A mower's motor shaft carries the rotor between two bearings and the blade's coupler beyond them, with the housing's front face as datum. Behind it lie two 8 × 22 × 7 mm bearings, at 1 to 8 mm and 60.5 to 67.5 mm, a rotor pack with end rings from 14.5 to 49.5 mm with a 10 mm bore, and a sensor ring to 53.5 mm with a 10.1 mm bore; ahead of it a brass insert with a 7.5 mm bore opens at 13.5 mm and stops the shaft's tip 21 mm further in. The shaft turns at 4,000 rpm in damp air and must not bend when a stone puts 1,200 N sideways on the coupler, 32.6 mm ahead of the datum, nor slip at 1 N m or under a 100 N forward pull; 20,000 are needed a year.

The stone decides the steel. The rear bearing answers with 750 N, which bends the shaft by 42 N m at the front journal's run-out. There it is 7.7 mm thick, so the stress is about 940 MPa. Stainless 420, hardened to 48 HRC, yields at about 1,300 MPa and resists the damp.

Cold forming from wire gives the steps with little waste. Shoulders are then turned, and after hardening the 8 mm journals are ground. The run-outs at their shoulders are round, to spare the bent section a sharp corner.

An 11.5 mm collar stands behind the front bearing and passes the blade's pull into it. Rotor and coupler sit on knurls whose crests stand 0.1 mm over their bores. A plain land 0.05 mm under size leads each one in straight. Ahead of the front bearing the shaft narrows by a short cone, with no groove or square step.

The model, in FreeCAD:

```python
"""Shaft. Knurled under the rotor core and in the coupler; journals 8 k5 for 608 bearings. It has no groove or square step between the front bearing and the blade."""

import math
import FreeCAD as App
import Part
from FreeCAD import Vector

FRONT_CUP_L = 25
BAND_L = 12  # bare stack between the cups
REAR_CUP_L = 26
CUP_FLOOR = 2.5
LEAD_IN = 0.4  # chamfer of seats and shaft ends
BEARING_W = 7
WAVE_H = 3
SHEET_T, SHEETS = 0.5, 60  # stator and rotor packs are gauged under the press, and held to their length within 0.25 by a sheet more or less
CORE_BORE = 10
RING_T = 2.5
SHAFT_D = 8
COLLAR_D = 11.5
KNURL_GRIP, LAND_PLAY = 0.1, 0.05  # a knurl's crests stand over its bore, and the plain land that leads it in lies under
STUB_D, STUB_L, STUB_LAND, STUB_CHAMFER, STUB_CONE = 7.5, 21, 3.5, 1.2, 0.8
RELIEF_R, RELIEF_DEPTH = 0.5, 0.15  # round run-out for the grinding wheel
CENTRE_D = 2  # 60 degree centre holes
COUPLER_Z = 13.5
STACK_L = SHEETS * SHEET_T
BODY_L = FRONT_CUP_L + BAND_L + REAR_CUP_L
STACK_FRONT = -17
STACK_REAR = STACK_FRONT - STACK_L
FRONT_BEARING_Z = -1 - BEARING_W  # its rear face
WAVE_SEAT = CUP_FLOOR - BEARING_W - WAVE_H  # from the rear cup's back
REAR_BEARING_Z = -BODY_L + WAVE_SEAT + WAVE_H
COLLAR_Z = STACK_FRONT + RING_T
KNURL_Z = STACK_REAR - RING_T


def tan(degrees):
    return math.tan(math.radians(degrees))


def lines(points):
    """The edges that join these points (radius, z) of a half section."""
    return Part.makePolygon([Vector(r, 0, z) for r, z in points]).Edges


def relief(z, side):
    """Three points (radius, z) of the run-out's arc, from the shoulder at z to the journal."""
    middle = SHAFT_D / 2 - RELIEF_DEPTH + RELIEF_R
    rise = math.sqrt(RELIEF_R**2 - (middle - SHAFT_D / 2)**2)
    return [(middle, z), (middle - RELIEF_R, z + side * RELIEF_R), (SHAFT_D / 2, z + side * (RELIEF_R + rise))]


def arc(points):
    return Part.Arc(*[Vector(r, 0, z) for r, z in points]).toShape()


def shaft_outline(ground=0.0, knurled=True):
    """The shaft (radius, z) from its rear end to its tip; ground is the stock left on the journals. Until they are knurled, the seats have the size of their lands."""
    journal, collar = SHAFT_D / 2 + ground, COLLAR_D / 2
    seat, seat_land, stub, stub_land = [(bore + more) / 2 for bore in (CORE_BORE, STUB_D) for more in (KNURL_GRIP if knurled else -LAND_PLAY, -LAND_PLAY)]
    shoulder, tip = REAR_BEARING_Z + BEARING_W, COUPLER_Z + STUB_L
    return [(SHAFT_D / 2 - LEAD_IN, REAR_BEARING_Z), (journal, REAR_BEARING_Z + LEAD_IN + ground), (journal, shoulder),
            (seat_land - LEAD_IN / 2, shoulder), (seat_land, shoulder + LEAD_IN), (seat_land, KNURL_Z), (seat, KNURL_Z + LEAD_IN / 2), (seat, COLLAR_Z),
            (collar, COLLAR_Z), (collar, FRONT_BEARING_Z), (journal, FRONT_BEARING_Z), (journal, COUPLER_Z - STUB_CONE * (journal - stub) / (SHAFT_D / 2 - stub)),
            (stub, COUPLER_Z), (stub, tip - STUB_LAND - LEAD_IN / 2), (stub_land, tip - STUB_LAND), (stub_land, tip - STUB_CHAMFER), (stub_land - LEAD_IN, tip)]


outline = shaft_outline()
end, tip, centre = outline[0][1], outline[-1][1], CENTRE_D / 2 / tan(30)

# run-out at the shoulders, in place of the outline's corners 2 and 10
rear = relief(REAR_BEARING_Z + BEARING_W, -1)[::-1]
front = relief(FRONT_BEARING_Z, 1)

edges = lines([(0, end + centre), (CENTRE_D / 2, end), *outline[:2], rear[0]])
edges.append(arc(rear))
edges += lines([rear[-1], *outline[3:10], front[0]])
edges.append(arc(front))
edges += lines([front[-1], *outline[11:], (CENTRE_D / 2, tip), (0, tip - centre), (0, end + centre)])

shaft = Part.Face(Part.Wire(edges)).revolve(Vector(0, 0, 0), Vector(0, 0, 1), 360)

result = shaft
Part.show(result)
```
